Under a truck's tiller a vertical pin rides on a sloping cam and tips the tiller away from a mast. Something has to keep that pin upright.

- Pin: 9.95 mm across, sliding 5.2 mm up and down, greased once a year.
- Place: on top of a swivelling steel plate, 29.5 mm from the swivel's axis, over an 11 mm hole in the plate.
- Above: the pin's head comes down to 16 mm over the plate.
- Below: the pin's foot rides on the cam, which slopes 10°, at most 24 mm under the plate's top face.
- Beside: the nearest screw heads begin 21 mm from the pin's axis.
- Load: the tiller presses on the head's rim, about 10.5 mm off the pin's axis, with 0.3 kN as a rule and 2 kN if someone shoves it.
- The pin must not jam.
- Quantity: 200 a year.

Because the push comes 10.5 mm off the axis, the pin tries to tip in its hole. Length resists that, and the head allows 16 mm, so the guide is 15 mm long. Going down, the pin would jam only if friction exceeded 15 / (2 × 10.5) = 0.7. Going up, the cam also pushes its foot sideways, up to 24 mm below the guide. Friction μ then jams it where μ × tan(10° + arctan μ) × (1 + 2 × 24 / 15) reaches 1, at about 0.4. Greased steel has 0.1 to 0.15.

A shove of 2 kN tips with 21 N m. The cam's slope turns it into a side push of 2 × tan 10° = 0.35 kN on the foot, 31.5 mm below the guide's middle, which adds up to 11 N m. Together they put at most 6 × 32,000 / (10 × 15²) + 350 / (10 × 15) = 88 MPa on the ends of the bore. Plain mild steel carries that, and it welds to the plate without care. I turn the sleeve from 19.05 mm bar and leave the outside at stock size, which gives a 4.5 mm wall.

Welding would shrink and tilt a finished bore, so it is reamed to 10 mm afterwards. Half-millimetre chamfers at both ends lead the pin in and keep an edge from scraping off its grease.

The model, in build123d:

```python
"""Cam guide."""

from build123d import *

LEAD = 0.5
CAM_PIN_D = 10
CAM_GUIDE = (19.05, 15)


def outline(plane, corners):
    """A sketch of a polygon; a corner's third number is its radius."""
    with BuildSketch(plane) as sketch:
        Polygon(*(c[:2] for c in corners), align=None)
        for x, y, r in (c for c in corners if len(c) == 3):
            fillet(sketch.vertices().sort_by_distance((x, y, 0))[0], r)
    return sketch.sketch


def turn(*profile, mode=Mode.ADD):
    """Revolves a profile of (r, z) about z."""
    revolve(outline(Plane.XZ, profile), Axis.Z, mode=mode)


def sleeve_section(bore, outside, start, end, lead=LEAD):
    """A tube's (r, z) profile with a lead-in at each edge."""
    a, b = bore / 2, outside / 2
    return [(a + lead, start), (b - lead, start), (b, start + lead), (b, end - lead), (b - lead, end), (a + lead, end), (a, end - lead), (a, start + lead)]


with BuildPart() as part:
    turn(*sleeve_section(CAM_PIN_D, CAM_GUIDE[0], 0, CAM_GUIDE[1]))

result = part.part
```
